- Job: closes the top of a fixed lifting-column tube and carries the nut of its lead screw.
- Datum: tube axis and the plate's top face.
- Tube: steel, 40 × 60 mm outside, 4 mm corner radius, 2.5 mm wall.
- A second tube slides outside it with a 2.5 mm gap all round, so nothing may stand out sideways.
- Nut: 28 mm body reaching 18 mm below the datum face; 7 mm flange resting on that face. Two M5 × 16 screws pass 5.5 mm holes in the flange, 22 mm each side of the axis along the 60 mm side.
- Load: up to 1 kN down along the screw.
- Indoors, dry. 300 a year.

The plate has to turn a thin tube end into a seat with threads. I laser-cut it from S235, which welds to the steel tube, and give it the tube's own outline, 40 × 60 mm with 4 mm corners, so the sliding tube passes once the weld bead round the seam is ground flush.

An M5 × 16 screw leaves 9 mm below the 7 mm flange. A 10 mm plate takes all of that as thread.

The centre hole is 28.4 mm, 0.2 mm clear of the nut body all round. The screws have 0.25 mm all round in the flange, so the nut can shift by 0.2 mm to suit the lead screw before they clamp it. The centre hole leaves 5.8 mm of steel at each long side and 5.3 mm between the hole and each M5 thread. The threads are drilled and tapped after welding, so weld distortion can't shift them.

The part in FreeCAD (millimetres):

```python
"""Nut plate. z = 0 is its underside; the top face, the brief's datum, is at z = 10."""

import FreeCAD as App
import Part
from FreeCAD import Vector

SIDES = (-1, 1)
INNER_W = 40
INNER_D = 60
TUBE_R = 4
END_T = 10  # the plate's thickness
NUT_D = 28
NUT_HOLE_Y = 22


def holes(shape, d, places):
    """Plain holes right through the plate."""
    for x, y in places:
        shape = shape.cut(Part.makeCylinder(d / 2, END_T + 2, Vector(x, y, -1)))
    return shape


plate = Part.makeBox(INNER_W, INNER_D, END_T, Vector(-INNER_W / 2, -INNER_D / 2, 0))
plate = plate.makeFillet(TUBE_R, [e for e in plate.Edges if e.BoundBox.ZLength > END_T / 2])
plate = holes(plate, NUT_D + 0.4, [(0, 0)])
plate = holes(plate, 5, [(0, side * NUT_HOLE_Y) for side in SIDES])

result = plate
Part.show(result)
```
